A standard 60 mm servo motor has to be bolted to a gearbox and changed on site. This spacer joins them. Measure rearward from its joint with the gearbox cover; x points to the top, and y to the left as seen from the motor.

At 0 the cover has a 49.98 mm spigot, 2 mm long, and M4 threads, 10 mm deep, at (26, 15) mm and quarter turns. At 23.5 mm comes the motor's face, with a 49.98 mm spigot 3 mm long and four M4 screws on a 70 mm circle at 45°, reaching 8.6 mm in.

Inside, a clamp collar turns from 4.5 to 15.5 mm; with its screw it sweeps a 17.3 mm radius. The screw lies across the shaft at 10 mm, 11 mm off the axis toward -y, its head toward the top. A fitter must reach it with a 3 mm hex key while the motor is bolted on, and the opening must then be closed by a rubber plug.

The motor weighs 1.4 kg and reacts with 5.2 N m. Splashes occur. Make 3,000 a year.

The length is given, so the choices are the bore, the screws and the way to the collar. I mill the plate from 6061, turn its seats and anodise it; the loads are small for a 62 mm square block.

A 37 mm bore clears the sweeping screw by 1.2 mm. Each end opens to 50 mm: 2.5 mm deep for the cover's spigot, and 4 mm deep for the motor's 3 mm spigot, so the faces meet first. Liquid gasket closes both joints against splashes; the motor's is laid afresh at each change.

The screws to the cover sit in counterbores 11.5 mm deep. That leaves 12 mm of grip and hides the heads under the motor. The motor's own M4 threads are 10 mm deep, in the corners.

An 8.5 mm hole runs from the top flat into the bore at 10 mm from the front, 10 mm off the axis. The key passes with room to spare, and the round hole takes a simple plug.

The part in CadQuery (millimetres):

```python
"""Adapter plate.

z runs rearward from the joint with the gearbox cover, and x points to the top.
ADAPTER_X, COLLAR_X and ACCESS_X are counted from the motor's face instead.
"""

from math import cos, radians, sin
import cadquery as cq

EDGE, LEAD_IN = 0.3, 0.5  # broken edges, and the spare depth past the cover's spigot
PITCH = {2: 0.4, 2.5: 0.45, 3: 0.5, 4: 0.7, 5: 0.8}
CLEAR = {2: 2.3, 2.5: 2.9, 3: 3.4, 4: 4.5, 5: 5.5}


def polar(radius, angle):
    return radius * cos(radians(angle)), radius * sin(radians(angle))


def pinwheel(a, b):
    return [(a, b), (-b, a), (-a, -b), (b, -a)]


SPIGOT_D = 50
BOLT_CIRCLE = 70
BOLTS = pinwheel(*polar(BOLT_CIRCLE / 2, 45))
ADAPTER_X = -23.5
REGISTER_L = 2
ADAPTER_SCREWS = pinwheel(26, 15)
PLATE_GRIP = 12
PLATE_THREAD = 10
PLATE_SINK_D = 7.5
COLLAR_X = -19
COLLAR_W = 11
PLATE_SQUARE = 62
PLATE_CORNER_D = 80
ADAPTER_L = -ADAPTER_X
PLATE_BORE_D, MOTOR_RECESS = 37, 4
ACCESS_D, ACCESS_OFFSET, ACCESS_X = 8.5, 10, COLLAR_X + COLLAR_W / 2


def drill_depth(size, depth):
    """How deep the full diameter of the tap drill goes under a blind thread."""
    return depth + 2 * PITCH[size]


def tapped(size, depth):
    """The cutter for a blind tapped hole, from the origin along -z."""
    drill_d, drill_l = size - PITCH[size], drill_depth(size, depth)
    return (
        cq.Workplane("XZ")
        .polyline([
            (0, 0),
            (size / 2, 0),
            (size / 2, -depth),
            (drill_d / 2, -depth),
            (drill_d / 2, -drill_l),
            (0, -drill_l - 0.3 * drill_d),
        ])
        .close()
        .revolve(360, (0, 0, 0), (0, 1, 0))
    )


plate = (
    cq.Workplane("XY")
    .rect(PLATE_SQUARE, PLATE_SQUARE)
    .extrude(ADAPTER_L)
    .intersect(cq.Workplane("XY").circle(PLATE_CORNER_D / 2).extrude(ADAPTER_L))
)

# stepped bore
plate = (
    plate
    .cut(cq.Workplane("XY").circle(PLATE_BORE_D / 2).extrude(ADAPTER_L))
    .cut(cq.Workplane("XY").circle(SPIGOT_D / 2).extrude(REGISTER_L + LEAD_IN))
    .cut(
        cq.Workplane("XY", origin=(0, 0, ADAPTER_L - MOTOR_RECESS))
        .circle(SPIGOT_D / 2)
        .extrude(MOTOR_RECESS)
    )
)

# broken edges: both ends of the plate, then both ends of the narrow bore
plate = plate.faces("<Z or >Z").edges().chamfer(EDGE)
plate = plate.edges(cq.selectors.RadiusNthSelector(0)).chamfer(EDGE)

plate = (
    plate.faces(">Z")
    .workplane(origin=(0, 0, ADAPTER_L))
    .pushPoints(ADAPTER_SCREWS)
    .cboreHole(CLEAR[4], PLATE_SINK_D, ADAPTER_L - PLATE_GRIP)
)

for x, y in BOLTS:
    plate = plate.cut(tapped(4, PLATE_THREAD).translate((x, y, ADAPTER_L)))

plate = plate.cut(
    cq.Workplane("YZ", origin=(0, -ACCESS_OFFSET, ACCESS_X - ADAPTER_X))
    .circle(ACCESS_D / 2)
    .extrude(PLATE_SQUARE)
)

result = plate
```
